A small air cylinder pulls a carriage along two 16 mm guide rods. Your block ties the cylinder to the rods. The fitter slides it along them by hand to set the pick point, then locks it.

Datum: the cylinder's axis and the shoulder behind its threaded nose. The rods run parallel to this axis, 54 mm to each side at the same height. The nose is M22 x 1.5 and 20 mm long; its nut is 8 mm thick and 27 mm across flats. The carriage's shock absorber, with an 11.5 mm head on its 5 mm plunger, lands on the block 54 mm to the right (looking ahead, the way the rod points) and 36 mm below the axis, in a plane 20 mm ahead of the shoulder.

Beam walls stand 74 mm to each side. The cylinder pushes with 157 N, and the absorber strikes with about 300 N. Build for 300 picker units a year, one block in each.

The block is a bar across both rods, milled from 6061-T6 plate 20 mm thick, so its front is also the plane where the absorber lands. It is 144 mm long, which leaves 2 mm to each beam wall.

At each end a 1.5 mm slit runs out from the 16.03 mm rod bore, and an M5 screw closes it. Loosening two screws frees the block.

In the middle I mill the front back by 8 mm over a 48 mm width. The web left is 12 mm, so web and nut together use the nose's 20 mm, and a ring spanner, about 41 mm across, gets round the nut. It goes on over the piston rod before the rod is screwed to the carriage; an open spanner's head is about 57 mm wide and doesn't fit. The bar is 32 mm high there because the 22.25 mm hole takes most of it. 157 N across the 108 mm span gives about 18 MPa beside the hole.

An 18 mm wide finger reaches down to 45 mm below the axis and takes the absorber.

CAD program (FreeCAD, mm):

```python
"""Kick block."""

import math
import FreeCAD as App
import Part
from FreeCAD import Vector

X, Z = Vector(1, 0, 0), Vector(0, 0, 1)
SIDES = (-1, 1)
CLEAR = {3: 3.4, 4: 4.5, 5: 5.5, 6: 6.6, 8: 9, 10: 11, 12: 13.5}  # ISO 273 clearance holes
LEAD_IN = 0.5
NOSE_HOLE, NOSE_NUT_T = 22.25, 8
SLIT = 1.5
ROD_D = 16
ROD_Y = 54
KICK_BLOCK_T = 20
KICK_BLOCK_WAIST = 16
BLOCK_HALF, BLOCK_H, BLOCK_SCREW_Y, STRIKER = 72, 14, 67, (18, -45)
NOSE_RECESS = 48


def point(axis, u, v, w):
    """The point at w along axis, X or Z; u and v are the other two coordinates, in the order x, y, z."""
    return Vector(w, u, v) if axis == X else Vector(u, v, w)


def rounded(corners, axis=Z, level=0):
    """A face square to axis through corners (u, v, radius)."""
    spots, runs = [point(axis, u, v, level) for u, v, radius in corners], []
    for k, (u, v, radius) in enumerate(corners):
        here = spots[k]
        back, on = (spots[k - 1] - here).normalize(), (spots[(k + 1) % len(spots)] - here).normalize()
        half = back.getAngle(on) / 2
        reach, middle = radius / math.tan(half), radius / math.sin(half) - radius
        runs.append((here + back * reach, here + (back + on).normalize() * middle, here + on * reach))
    edges = []
    for a, b in zip(runs, runs[1:] + runs[:1]):
        edges.append(Part.Arc(*a).toShape())
        edges.append(Part.LineSegment(a[-1], b[0]).toShape())
    return Part.Face(Part.Wire(edges))


def about(middle, size):
    return middle - size / 2, middle + size / 2


def mirrored(half):
    """A whole outline from its half at positive u."""
    return half + [(-u, *rest) for u, *rest in half[::-1]]


def prism(corners, axis, span):
    return rounded(corners, axis, span[0]).extrude(axis * (span[1] - span[0]))


def block(x, y, z):
    return Part.makeBox(abs(x[1] - x[0]), abs(y[1] - y[0]), abs(z[1] - z[0]), Vector(min(x), min(y), min(z)))


def holes(d, axis, span, spots=((0, 0),)):
    return [Part.makeCylinder(d / 2, abs(span[1] - span[0]), point(axis, *spot, min(span)), axis) for spot in spots]


def cones(ds, axis, span, spots=((0, 0),)):
    """Cones of the diameters ds at the two ends of span."""
    way = axis * math.copysign(1, span[1] - span[0])
    return [Part.makeCone(ds[0] / 2, ds[1] / 2, abs(span[1] - span[0]), point(axis, *spot, span[0]), way) for spot in spots]


def seats(d, axis, span, spots=((0, 0),)):
    """Reamed or bored holes, with a lead-in at the first end of span."""
    lead_in = (span[0], span[0] + math.copysign(LEAD_IN, span[1] - span[0]))
    return holes(d, axis, span, spots) + cones((d + 2 * LEAD_IN, d), axis, lead_in, spots)


RODS, ROD_FIT = [(s * ROD_Y, 0) for s in SIDES], ROD_D + 0.03


def rod_clamp(t, waist):
    """A bar across both guide rods, slit at its ends, with a striker for the kick's shock absorber."""
    top = mirrored([(BLOCK_HALF, BLOCK_H, 1), (36, BLOCK_H, 12), (24, waist, 12)])
    left, right = about(-ROD_Y, STRIKER[0])
    under = [(-BLOCK_HALF, -BLOCK_H, 1), (left, -BLOCK_H, 6), (left, STRIKER[1], 4), (right, STRIKER[1], 4), (right, -waist, 6), (24, -waist, 12), (36, -BLOCK_H, 12), (BLOCK_HALF, -BLOCK_H, 1)]
    screws = [(t / 2, s * BLOCK_SCREW_Y) for s in SIDES]
    body = prism(top + under, X, (0, t))
    cuts = seats(ROD_FIT, X, (t, 0), RODS)
    for s in SIDES:
        cuts.append(block((0, t), (s * ROD_Y, s * BLOCK_HALF), about(0, SLIT)))
    cuts += holes(CLEAR[5], Z, (0, BLOCK_H), screws)
    cuts += holes(5, Z, (-BLOCK_H - 3, 0), screws)
    for tool in cuts:
        body = body.cut(tool)
    return body


bar = rod_clamp(KICK_BLOCK_T, KICK_BLOCK_WAIST)
bar = bar.cut(holes(NOSE_HOLE, X, (0, KICK_BLOCK_T))[0])
bar = bar.cut(block((KICK_BLOCK_T - NOSE_NUT_T, KICK_BLOCK_T), about(0, NOSE_RECESS), about(0, NOSE_RECESS)))  # room for the nose nut and its spanner

result = bar.removeSplitter()
Part.show(result)
```
